The suction frame's beam comes in two sealed halves of 50 mm square tube, with 30 mm between their ends, and this piece joins them under the lift cylinder. From its middle, a vertical 24 mm tube for the main bolt passes through it, a 120 mm square cylinder seat is welded on top, and a handle with a 350 mm wide root is welded to the rear. Fittings of 16 mm across flats screw into the beam's rear face at 40, 105 and 145 mm each side of the middle and must stay reachable. Sliding arm clamps, 70 mm long, must come in to 220 mm from the middle. The middle bends with 1.14 kN·m at full load and the widest setting, or 1.45 kN·m when the inner cups have lost suction. Annual quantity is 150.

A square tube around both halves joins them without cutting into their sealed space. I saw it from 60 × 60 × 4 mm S355. Its 52 mm inside takes the 50 mm beam, which lies against the top wall and is welded in.

The length is 360 mm: enough for the 350 mm handle root, and short enough to let the arm clamps in to 215 mm. Each half reaches 165 mm into it.

The upright tube needs a 24.1 mm hole through top and bottom, right where bending is greatest. The section modulus there is about 9,500 mm³, so 1.14 kN·m gives 120 MPa and 1.45 kN·m gives 153 MPa, before counting the welded-in tube.

Six 24 mm holes in the rear wall clear the fittings. They sit 1 mm above mid-height, because the beam does, and near the neutral axis, where they cost little strength.

CAD program (CadQuery, mm):

```python
"""Centre sleeve."""

import cadquery as cq

TUBE_W = 50
SLEEVE_WALL = 4
SLEEVE_W = 60
CENTRE_L = 360
KING_TUBE_D = 24
BEAM_INLET_X, BEAM_OUTLET_XS = 40, (105, 145)  # ports in the beam's rear face, clear of the arms' way
SLEEVE_PLAY = (SLEEVE_W - 2 * SLEEVE_WALL - TUBE_W) / 2


def square_tube(w, wall, length, corner):
    """Square tube along x, centred on the origin."""
    outer = cq.Workplane("YZ").rect(w, w).extrude(length / 2, both=True).edges("|X").fillet(corner)
    inner = (
        cq.Workplane("YZ")
        .rect(w - 2 * wall, w - 2 * wall)
        .extrude(length / 2, both=True)
        .edges("|X")
        .fillet(corner - wall)
    )
    return outer.cut(inner)


BEAM_PORT_XS = (BEAM_INLET_X, *BEAM_OUTLET_XS)
SLEEVE_CORNER = 8

king_hole = cq.Workplane("XY").circle((KING_TUBE_D + 0.1) / 2).extrude(SLEEVE_W / 2 + 2, both=True)
ports = (
    cq.Workplane("XZ", origin=(0, SLEEVE_W / 2, SLEEVE_PLAY))
    .pushPoints([(side * x, 0) for side in (1, -1) for x in BEAM_PORT_XS])
    .circle(24 / 2)
    .extrude(8)
)

result = square_tube(SLEEVE_W, SLEEVE_WALL, CENTRE_L, SLEEVE_CORNER).cut(king_hole).cut(ports)
```
